Anyone must be able to halt the mower with a slap of the palm, also off centre. This button travels 5 mm down and moves a magnet, 8 mm wide and 6 mm high, toward a sensor.

Datum: the panel's face and the button's middle, button up. Two guide holes at y = ±22 are 7 mm wide at their narrowest, 1.25 mm below the face, and flare both ways. They end 5.5 mm below the face, where a washer and a 2.9 mm screw hold each stem. Springs of 12.2 mm outside diameter stand round the guides; they push with 4 N together at 13 mm length and 8 N at 8 mm. The magnet goes into a blind well, 13 mm wide and 8.2 mm deep, in the middle. A collar on the panel, 38 × 62 mm and 6 mm high, keeps water out of the guides.

It stands in sun and rain. 40,000 a year.

A blow on one end must not wedge the button, so it guides loosely. Its two stems taper from 6.7 mm and have about 0.5 mm of play in the narrow part of their holes. They can rock there instead of jamming.

Red ASA, moulded in colour, stays visible in the sun. The cap is 44 × 68 mm, big enough for a palm, with a 2 mm wall. Its rim stands 5 mm above the panel, so the rim itself ends the travel on the panel. It overlaps the collar by 1 mm even when up, which keeps splashes off the guides.

The ceiling is 13 mm above the panel, the length at which the springs give 4 N. The stems end 5.5 mm below the face, with pilot holes for their screws. A hollow post in the middle holds the magnet, glued in from below. Pressed, it stops 0.7 mm above the well's floor. All walls taper, so the mould opens upward.

The part in build123d (millimetres):

```python
"""Stop button."""

import math
from functools import cache
from build123d import *

DRAFT = 1
SMALL_PILOT = 2.3
GLUE_GAP = 0.05  # on the diameter of a glued seat
SIDES = (-1, 1)
STOP_L = 44
STOP_W = 68
STOP_H = 15
STOP_TRAVEL = 5
STOP_STEM_Y = 22
STOP_MAGNET = (8, 6)


def lean(height, degrees=DRAFT):
    return abs(height) * math.tan(math.radians(degrees))


def turned(profile, at=(0, 0)):
    """A solid of revolution about an upright axis, from (radius, height) corners."""
    return Solid.revolve(Face(Wire.make_polygon([(at[0] + r, at[1], z) for r, z in profile])), 360, Axis((*at[:2], 0), (0, 0, 1)))


def peg(at, d, root, tip, draft=DRAFT):
    """A boss or a cored hole of diameter d at its root, which narrows toward its tip."""
    return turned([(0, root), (d / 2, root), (d / 2 - lean(tip - root, draft), tip), (0, tip)], at)


def oblong(x0, x1, y0, y1, r, z=0):
    face = Face.make_rect(x1 - x0, y1 - y0, Plane(((x0 + x1) / 2, (y0 + y1) / 2, z)))
    return face.fillet_2d(r, face.vertices()) if r else face


def grown(plan, by):
    return plan[0] - by, plan[1] + by, plan[2] - by, plan[3] + by


STOP_STEMS = [(0, side * STOP_STEM_Y) for side in SIDES]
STOP_CEILING = STOP_H - 2
STOP_STEM_END = -5.5
STOP_MAGNET_Z = -2.5


def stop_body(wall):
    plan, r = grown((-STOP_L / 2, STOP_L / 2, -STOP_W / 2, STOP_W / 2), -wall), 10 - wall
    levels = [(STOP_TRAVEL - wall, 0), (STOP_H - 3.5 - 0.4 * wall, 0.2), (STOP_H - wall, 3.7 - 0.6 * wall)]
    return Solid.make_loft([oblong(*grown(plan, -by), r - by, z).outer_wire() for z, by in levels], True)


@cache
def make_stop_button():
    seat, top = (STOP_MAGNET[0] + GLUE_GAP) / 2, STOP_MAGNET_Z + STOP_MAGNET[1]
    with BuildPart() as button:
        add(stop_body(0))
        add(stop_body(2), mode=Mode.SUBTRACT)
        add([peg(at, 6.7, STOP_CEILING + 0.5, STOP_STEM_END, 0.5) for at in STOP_STEMS] + [peg((0, 0), STOP_MAGNET[0] + 3.6, STOP_CEILING + 0.5, STOP_MAGNET_Z, 0.6)])
        add([peg(at, SMALL_PILOT + 0.15, STOP_STEM_END, STOP_CEILING - 1, 0.5) for at in STOP_STEMS], mode=Mode.SUBTRACT)
        add(turned([(0, STOP_MAGNET_Z), (seat + 0.06, STOP_MAGNET_Z), (seat, top), (seat - 0.4, top), (seat - 0.6, STOP_CEILING), (0, STOP_CEILING)]), mode=Mode.SUBTRACT)
    return button.part


result = make_stop_button()
```
